Two of these pivots, one from each side, hold an antenna's tilt hinge together: 10,000 a year. Measured from the hinge's centre line, the outer cheek has a 2.1 mm seat whose floor is at 3.65 mm and whose rim is at 4.65 mm, then a 1.6 mm hole that continues through the inner ear. A curved spring washer with a 1.6 mm hole lies on the ear's inner face and must be held at 0.86 mm from the centre line. A 1 mm lead runs along the centre, so nothing may come closer than 0.5 mm. The washer pushes with up to 3.5 N, the hinge turns on the shank, and a sideways knock on the whip can put about 80 N across it.

A single pin through the hinge would block the lead, so each side gets a short pivot closed from within. Soft C260 brass is cold headed, which suits 10,000 a year, then blackened and flared after fitting.

The head is 2.0 mm across and 0.9 mm high, with a 0.3 mm rounded edge, and sits 0.1 mm below the rim. The shank is 1.5 mm, free to turn in the 1.6 mm holes. Across it, 80 N on 1.77 mm² is 45 MPa, and the shank is solid where cheek and ear meet.

The grip length of 2.79 mm sets the washer's height. The shank has no shoulder to fix that length, so the anvil must hold it while the tail is flared, or the washer is squashed. A 0.9 mm hollow, 0.6 mm deep, lets the tail flare with little force, which spares the plastic. The finished flare is 2.1 mm wide, enough to hold the washer, and 0.25 mm thick. It ends 0.61 mm from the centre line, clear of the lead.

The model, in CadQuery:

```python
"""Rivet, drawn as flared in place.

Z = 0 is the underside of the head and +Z points outward; the hinge's centre line is at Z = -3.65.
"""

from math import radians, tan
import cadquery as cq

DRAFT = 0.6  # degrees, on the ear's inner face, where the washer lies; the rivet has none
SLOPE = tan(radians(DRAFT))
KNUCKLE_D = 9.3
EDGE_R = 0.3
PIVOT_H = 5.7
TONGUE_W = 5.4
EAR_T = 1.5
RIVET_HEAD_D, RIVET_SUNK = 2, 0.1
RIVET_HEAD_H = 0.9
RIVET_D = 1.5
RIVET_BORE = 0.9
RIVET_BORE_L = 0.6
FLARE_D = 2.1
FLARE_H = 0.25
WASHER_FITTED = 0.4
RIVET_Y, WASHER_Y = KNUCKLE_D / 2 - RIVET_SUNK - RIVET_HEAD_H, TONGUE_W / 2 - EAR_T + PIVOT_H * SLOPE - WASHER_FITTED
RIVET_GRIP = RIVET_Y - WASHER_Y

rivet = (
    cq.Workplane("XY")
    .circle(RIVET_HEAD_D / 2)
    .extrude(RIVET_HEAD_H)
    .faces(">Z")
    .edges()
    .fillet(EDGE_R)
    .faces("<Z")
    .workplane()
    .circle(RIVET_D / 2)
    .extrude(RIVET_GRIP)
    .faces("<Z")
    .workplane()
    .circle(FLARE_D / 2)
    .extrude(FLARE_H)
    .faces("<Z")
    .workplane()
    .hole(RIVET_BORE, RIVET_BORE_L)
    .faces("<Z")
    .edges()
    .fillet(FLARE_H * 0.8)
)

result = rivet
```
